Once a year a visitor reads the oil temperature of a sealed transformer with a thermometer he brings along. The tank must stay shut while he does so. Design the well that takes his probe, which is 12 mm in diameter.

Heights are from the cover's top:
- The well passes through a 22.2 mm hole in the cover, which is 6 mm steel. The joint must be oil-tight.
- The oil fills the tank right up to the cover. At least 90 mm of the well's usable depth must lie in it.
- An earthed steel channel lies partly below the well, with its top at -126 mm. Leave at least 10 mm of oil above it.
- A screw cap keeps rain out between visits. It has an M20 × 1.5 thread with 15 mm of usable length, and is 25 mm across.

Oil pressure runs from -29 to +35 kPa, and the top oil can reach 100 °C. One per transformer, 600 a year.

The well is a wall between probe and oil, so I make it from one piece, with no seam below the cover. A 22 mm bar of S235 is sawn, turned and drilled from the top. The only joint is the weld round the cover's hole, steel to steel.

It reaches 110 mm below the cover's top, which leaves 16 mm of oil above the channel. The bore's full diameter ends at 102 mm, so 96 mm of it lies below the cover's underside, in the oil. Under the drill's point nearly 4 mm of steel remain.

The bore is 14 mm, an easy fit for a 12 mm probe. The thread limits it: M20 × 1.5 has an undercut of 17.7 mm at its shoulder, where 1.85 mm of wall is left. Below the shoulder the wall is 4 mm, far more than 35 kPa needs.

The shoulder for the cap stands 21 mm above the cover. The threaded nose above it is 14 mm long, so the cap seats before its thread runs out. Paint is kept off the thread.

The model, in FreeCAD:

```python
"""Thermometer pocket."""

import FreeCAD as App
import Part
from FreeCAD import Vector
from math import radians, tan

POCKET_D = 22
POCKET_BORE = 14
POCKET_THREAD = 20
POCKET_H, POCKET_NOSE = 21, 14
POCKET_DEPTH, POCKET_FLOOR = 110, 8
EDGE, DRILL_POINT = 0.5, 118
FINE_PITCH = 1.5
LEAD_IN = {0.8: 0.6, 1.5: 1.1, 1.75: 1.3, 2: 1.5}
UNDERCUT_W = 3
STUD_UNDERCUT = 2.3


def barrel(d, z0, z1):
    """A round length on the z axis."""
    return Part.makeCylinder(d / 2, z1 - z0, Vector(0, 0, z0))


def blind_hole(d, floor, mouth):
    """Drilled from above, with the drill's point under its floor."""
    point_h = d / 2 / tan(radians(DRILL_POINT / 2))
    point = Part.makeCone(0, d / 2, point_h, Vector(0, 0, floor - point_h))
    return barrel(d, floor, mouth).fuse(point)


def rims(shape, d, z):
    """The round edges (d, z) about the z axis of the shape."""
    return [edge for edge in shape.Edges
            if isinstance(edge.Curve, Part.Circle)
            and abs(edge.Curve.Radius - d / 2) + (edge.Curve.Center - Vector(0, 0, z)).Length < 0.01]


def stud(d, shoulder, tip):
    """A fine outside thread, undercut at its shoulder and led in at its tip."""
    neck = shoulder + UNDERCUT_W
    thread = barrel(d, neck, tip)
    thread = thread.makeChamfer(LEAD_IN[FINE_PITCH], rims(thread, d, tip))
    return barrel(d - STUD_UNDERCUT, shoulder, neck).fuse(thread)


pocket = barrel(POCKET_D, -POCKET_DEPTH, POCKET_H)
pocket = pocket.makeChamfer(2 * EDGE, rims(pocket, POCKET_D, -POCKET_DEPTH))
pocket = pocket.fuse(stud(POCKET_THREAD, POCKET_H, POCKET_H + POCKET_NOSE))
pocket = pocket.cut(blind_hole(POCKET_BORE, POCKET_FLOOR - POCKET_DEPTH, POCKET_H + POCKET_NOSE))

result = pocket.removeSplitter()
Part.show(result)
```
